A toy robot stands on wheels in its heels and splays its legs to sit down. This is the front half of its left leg. Datum: hip axis, along y; x outward, z up, leg straight; joint with the rear half y = 0, front is −y.

- It turns on a tube 7.2 mm across at y −7.8 and 7.35 mm at y 0, inside a body face at y −7.9. A round cowl on the body, 12.8 mm radius, reaches y −14.
- A plate at y −8.3 to −10.7 swings it 40 degrees outward by dropping 8 mm. Its level slot, 4.8 mm high, starts at z 4, near x −11.
- A wheel 22 mm across and 4 mm wide runs at y −9 to −13 on a 2 mm axle, 30 mm long, at (8.5, −43.5). Only wheels may touch the floor.
- Three 2.3 x 8 screws come from the rear half, heads seated at y 2.1. Round each, the rear half has a mouth 4.8 mm across and 0.8 mm deep that centres a boss.
- Load: 25 N at the toe with the plate held.
- 200,000 a year.

ABS, moulded with 1.5 mm walls, gives a light shell with hub, thigh, boot and toe in one piece.

The wheel's slot runs straight down through the sole, so one slide forms it and the wheel goes in from below. The axle then holds the wheel, and its blind hole leaves 0.15 mm at this end, so 0.3 mm of end play with the rear half's. The heel is rounded about the axle, so it stays above the floor as the leg swings.

The drive pin sits 11.7 mm from the hip, 20 degrees above level, and ends as far below. That gives 8 mm of drop in 40 degrees with nearly even leverage. At the toe, about 63 mm out, 25 N puts 1,575 / 11 = 143 N on the 4.6 mm pin, or 32 MPa at its root. The hub's lug reaches close to the plate, so the free length is short.

The hip's bore widens toward the joint, as the tube does. The thigh is cut away around the cowl with 0.4 mm of room. Three bosses take the screws.

The part in build123d (millimetres):

```python
"""Left leg front. Drawn with x outward, then mirrored: in the result, outward is -x."""

import math
from functools import cache
from build123d import *

FRONT, REAR = -1, 1  # the way along y in which a half shell bulges
WALL = 1.5
DRAFT, PIN_DRAFT = 0.7, 0.55  # degrees: on bosses and ribs; on core pins
PLAY = 0.2  # a side, between mouldings that move on each other
PILOT_D, CLEAR_D, BOSS_D = 1.9, 2.5, 4.6
WELL_D, TUBE_D, WELL_FLOOR, SPIGOT = 4.8, 7.2, 1.3, 0.8
HIP_COWL_R = 12.8
HIP_MEET = -7
LEG_SWING, HUB_R, HUB_Y, HIP_PLAY = 40, 10.8, 7.7, 0.25
LEG_NECK = [(-1.5, -22, 1), (12.5, -17.5, 1), (9.5, -3, 1), (-6.5, -6, 1)]
THIGH = [(-4.3, -24.2, 2), (16.8, -17.3, 2), (15.3, -5, 2), (-9.3, -7.5, 2)]
ANKLE = [(0.5, -33, 2), (18, -26, 2), (13.5, -14, 2), (-3.5, -19, 2)]
BOOT = [(-1.1, -47.3, 9), (4.5, -52.9, 9), (13, -52.9, 1), (14, -46.5, 3), (30.5, -32.5, 1.5), (16.8, -18.3, 1.5), (-2.2, -26, 2)]
BOOT_CROWN = [(0.6, -46.6, 7), (5.2, -51.2, 7), (11.6, -51.2, 0.8), (12.4, -45.6, 3), (25, -35.5, 1.2), (13.5, -25.5, 1.5), (0.3, -31, 2)]
TOE = [(6, -52.3, 2), (41.5, -49, 3.5), (42.8, -35.5, 9), (31, -31.3, 6), (16, -29, 3), (3, -31, 2)]
TOE_CROWN = [(7.5, -50.2, 1), (24, -48.6, 2), (27, -41, 3), (24, -36, 3), (16.5, -33, 3), (5.5, -34, 2)]
THIGH_Y, ANKLE_Y, BOOT_Y, TOE_Y = 11, 9.6, 18, 16.2
ANKLE_AT, ANKLE_RING_R, ANKLE_STUD_R = (16, -39.9), 8.3, 4
LEG_SCREWS = [(-0.5, -17.8), (10.8, -13.4), (31.5, -42)]
WHEEL_AT = (8.5, -43.5)
WHEEL_R = 11
WHEEL_Y = 9
WHEEL_W = 4
AXLE_LONG, AXLE_PLAY = 30, 0.3
SHAFT_D = 2
THROW = 4
LEG_PIN_R, LEG_PIN_ANGLE = THROW / math.sin(math.radians(LEG_SWING / 2)), 180 - LEG_SWING / 2
SLIDER_Y = -8.3
LIMB_PIN_D, LIMB_PIN_Y, LIMB_BOSS_D, LIMB_LUG_W, LEAD_IN = 4.6, -11.6, 6.8, 10, 0.7


def oblong(x, z, w, h, r=0):
    return [(x - w / 2, z - h / 2, r), (x + w / 2, z - h / 2, r), (x + w / 2, z + h / 2, r), (x - w / 2, z + h / 2, r)]


def polar(r, degrees, about=(0, 0)):
    return about[0] + r * math.cos(math.radians(degrees)), about[1] + r * math.sin(math.radians(degrees))


def bends(outline, soften=0):
    """Each corner with the ways into it and out of it, and the length that its radius takes from each side; soften lengthens that toward the most."""
    for a, b, c in zip(outline[-1:] + outline[:-1], outline, outline[1:] + outline[:1]):
        into, out = Vector(b[:2]) - Vector(a[:2]), Vector(c[:2]) - Vector(b[:2])
        most = 0.49 * min(into.length, out.length)
        taken = min(b[2] * math.tan(math.radians(into.get_angle(out)) / 2), most)
        yield Vector(b[:2]), into.normalized(), out.normalized(), most - (most - taken) * math.exp(-soften)


def inset(outline, by):
    """The outline moved inward."""
    moved = []
    for (corner, u, v, _), (_, _, r) in zip(bends(outline), outline):
        p = corner + Vector(-u.Y - v.Y, u.X + v.X) * (by / (1 + u.dot(v)))
        moved.append((p.X, p.Y, r and max(r - by * math.copysign(1, u.cross(v).Z), 0.3)))
    return moved


def spot(p, level, along):
    return Vector(p.X, level, p.Y) if along == "y" else Vector(p.X, p.Y, level)


def rim_wire(outline, level, along):
    """The outline in lines and arcs."""
    corners, edges = list(bends(outline)), []
    for (c, u, v, t), (c2, _, _, t2) in zip(corners, corners[1:] + corners[:1]):
        if t:
            edges.append(Edge.make_tangent_arc(spot(c - u * t, level, along), spot(u, 0, along), spot(c + v * t, level, along)))
        edges.append(Edge.make_line(spot(c + v * t, level, along), spot(c2 - v * t2, level, along)))
    return Wire(edges)


def block(outline, start, end, draft=DRAFT, along="y"):
    """A prism that has the outline at start and narrows toward end by the draft (widens, if that is negative)."""
    far = inset(outline, abs(end - start) * math.tan(math.radians(draft)))
    if not draft:
        return Solid.extrude(Face(rim_wire(outline, start, along)), spot(Vector(), end - start, along))
    return Solid.make_loft([rim_wire(outline, start, along), rim_wire(far, end, along)], ruled=True)


def peg(at, d, start, end, draft=-DRAFT, along="y"):
    """A round pin, d across at start, that widens toward end."""
    base = Plane(spot(Vector(at), start, along), z_dir=spot(Vector(), end - start, along))
    r = d / 2 - abs(end - start) * math.tan(math.radians(draft))
    return Solid.make_cone(d / 2, r, abs(end - start), base) if draft else Solid.make_cylinder(d / 2, abs(end - start), base)


def cushion(rim, crown, high, side, by=0, full=1.0, knee=0.99, soft=0, base=0, along="y", steps=6):
    """A sculpted half body, lofted from its rim in the parting face to a flat crown, with draft all the way up.
    crown: an outline, or the share of the rim that it keeps. full: 0.7 is an ellipse, 2 nearly square. knee under 1 leaves a crease round the crown.
    soft: how fast the corners round off on the way up. by: so far under the skin; such a body starts a little behind the parting face."""
    def shrunk(outline):
        mid_x, mid_z = (sum(c[k] for c in rim) / len(rim) for k in (0, 1))
        return [(mid_x + (x - mid_x) * crown, mid_z + (z - mid_z) * crown, r * crown) for x, z, r in outline]

    low, drawn = inset(rim, by), isinstance(crown, list)
    top = inset(crown, by / 2) if drawn else shrunk(low)
    lean = 0.035 * high / min(math.dist(p[:2], q[:2]) for p, q in zip(rim, crown if drawn else shrunk(rim)))
    behind, wires = 0.6 * max(by, 0), []
    for t in (k / steps for k in range(steps + 1)):
        a, b, c = (1 - t) ** 2, 2 * full * t * (1 - t), t * t
        share, rise = (b * lean + c) / (a + b + c), (b * knee + c) / (a + b + c)
        poles = [[], []]
        for outline, points in zip((low, top), poles):
            for corner, u, v, taken in bends(outline, soft * share):
                points += [corner - u * taken, corner - u * 0.57 * taken, corner + v * 0.57 * taken, corner + v * taken]
        points = [spot(p + (q - p) * share, base + side * (rise * (high - by + behind) - behind), along) for p, q in zip(*poles)]
        wires.append(Wire([Edge.make_bspline(points, range(len(points) + 1), 3, periodic=True)]))
    return Solid.make_loft(wires)


def joined(*solids):
    return solids[0].fuse(*solids[1:])


def half_space(side, start=0):
    return block(oblong(0, 0, 600, 600), start, side * 100, 0)


@cache
def leg_skin(side, by=0):
    behind, hub = -0.6 * side * by, side * (HUB_Y - by)
    thigh = cushion(THIGH, 0.6, THIGH_Y, side, by, full=1.2) - peg((0, 0), 2 * (HIP_COWL_R + 2 * PLAY + by), -2 * side, 14 * side, -2)
    boot = cushion(BOOT, BOOT_CROWN, BOOT_Y, side, by, full=1.3, steps=10) - peg(ANKLE_AT, 2 * (ANKLE_RING_R + by), (TOE_Y - 1.2 - by) * side, 20 * side, -3)
    return joined(boot, cushion(TOE, TOE_CROWN, TOE_Y, side, by, full=1.2, soft=2), cushion(ANKLE, 0.6, ANKLE_Y, side, by, full=1.2), thigh,
                  block(inset(LEG_NECK, by), behind, hub), peg((0, 0), 2 * (HUB_R - by), behind, hub, 1.5))


def bosses(spots, meet):
    return [peg(at, BOSS_D, meet, -45) for at in spots]


def tubes(spots, meet):
    return [peg(at, TUBE_D, meet - SPIGOT, 45, -PIN_DRAFT) for at in spots]


def wells(spots, meet):
    return [peg(at, WELL_D, meet + WELL_FLOOR, 45, -PIN_DRAFT) for at in spots]


def tube_mouths(spots, meet):
    return [hole for at in spots for hole in (peg(at, BOSS_D + 0.2, meet, meet - 2, -8), peg(at, CLEAR_D, meet - 1, meet + 2, 0))]


def pilots(spots, meet, floor):
    way = math.copysign(1, floor - meet)
    return [hole for at in spots for hole in (peg(at, PILOT_D, meet - way, floor, PIN_DRAFT), peg(at, PILOT_D - 0.3, meet + 0.45 * way, meet - 0.1 * way, -40))]


PIVOT_D = TUBE_D + 2 * PLAY + 0.2
LEG_PIN = polar(LEG_PIN_R, LEG_PIN_ANGLE)


def limb_pin(at, root_r, face):
    """The lug and pointed pin by which the plate swings the leg. Only a lug that ends short of HUB_Y gets a boss; this one does not."""
    way, reach, r = math.degrees(math.atan2(at[1], at[0])), math.hypot(*at), LIMB_BOSS_D / 2 + 0.2
    root = math.sqrt(root_r ** 2 - (LIMB_LUG_W / 2) ** 2) - 0.3
    lug = block([(root, -LIMB_LUG_W / 2, 0), (reach + r, 0.5 - r, 2.6), (reach + r, r - 0.5, 2.6), (root, LIMB_LUG_W / 2, 0)], 0, -face).rotate(Axis.Y, -way)
    pin = [peg(at, LIMB_PIN_D - 0.08, LIMB_PIN_Y + LEAD_IN, 1 - face, -PIN_DRAFT), peg(at, LIMB_PIN_D - 0.08, LIMB_PIN_Y + LEAD_IN, LIMB_PIN_Y, 40)]
    boss = [peg(at, LIMB_BOSS_D, 1 - face, SLIDER_Y + 0.6, DRAFT)] if face < HUB_Y else []
    return [lug, *boss, *pin]


def pin_hollow(at):
    """Cores the lug out, and leaves the pin's root solid."""
    return peg(at, 2.6, SLIDER_Y + 2.4, 1, -DRAFT)


def wheel_slot(side):
    # Runs straight down through the sole, the way its slide draws
    (x, z), r, mid = WHEEL_AT, WHEEL_R + 0.6, side * (WHEEL_Y + WHEEL_W / 2)
    with BuildPart() as slot:
        with BuildSketch(Plane.XZ.offset(-mid)):
            with BuildLine():
                ThreePointArc((x - r, z), (x, z + r), (x + r, z))
                Polyline((x + r, z), (x + r + 1, z - 40), (x - r - 1, z - 40), (x - r, z))
            make_face()
        extrude(amount=WHEEL_W, both=True)
        add(block(oblong(x, mid, 40, WHEEL_W + PLAY), z + r + 1, z - 41, -PIN_DRAFT, "z"), mode=Mode.INTERSECT)
    return slot.part


def make_leg_half(side):
    face = side * (WHEEL_Y + WHEEL_W + PLAY)
    hip_bore = TUBE_D + 2 * (side * HUB_Y - HIP_MEET + SPIGOT) * math.tan(math.radians(PIN_DRAFT)) + HIP_PLAY  # follows the taper of the torso's tube
    inside = [peg((0, 0), PIVOT_D + 2.6, -2 * side, side * HUB_Y, -1.5), peg(WHEEL_AT, 5, face, side * 20), *(bosses if side == FRONT else tubes)(LEG_SCREWS, SPIGOT)]
    if side == REAR:  # webs tie the thigh's tubes to its walls
        inside += [block(oblong(x + way * 4, z, 8, 5), -1, 12, -1.5) for (x, z), way in zip(LEG_SCREWS, (-1, 1))]
    with BuildPart() as leg:
        add(leg_skin(side))
        with Locations((ANKLE_AT[0], side * (TOE_Y - 2.2), ANKLE_AT[1])):
            stud = Sphere(ANKLE_STUD_R + 0.6, mode=Mode.PRIVATE)
        add(stud & half_space(side, side * (TOE_Y - 0.7)))
        add(leg_skin(side, WALL).cut(*inside), mode=Mode.SUBTRACT)
        if side == FRONT:
            add([b & half_space(REAR) for b in bosses(LEG_SCREWS, SPIGOT)] + limb_pin(LEG_PIN, HUB_R, HUB_Y))
            add(pilots(LEG_SCREWS[:2], SPIGOT, -7) + pilots(LEG_SCREWS[2:], SPIGOT, -11.5) + [pin_hollow(LEG_PIN)], mode=Mode.SUBTRACT)
        else:
            add(wells(LEG_SCREWS, SPIGOT), mode=Mode.SUBTRACT)
            add(tube_mouths(LEG_SCREWS, SPIGOT), mode=Mode.SUBTRACT)
        add([wheel_slot(side), peg((0, 0), hip_bore, side * (HUB_Y + 1), -side, -1)], mode=Mode.SUBTRACT)
        add(peg(WHEEL_AT, SHAFT_D + 0.05, face - side, side * (AXLE_LONG + AXLE_PLAY) / 2, 0), mode=Mode.SUBTRACT)
    return leg.part


@cache
def make_right_leg_front():
    return make_leg_half(FRONT)


result = mirror(make_right_leg_front(), Plane.YZ)
```
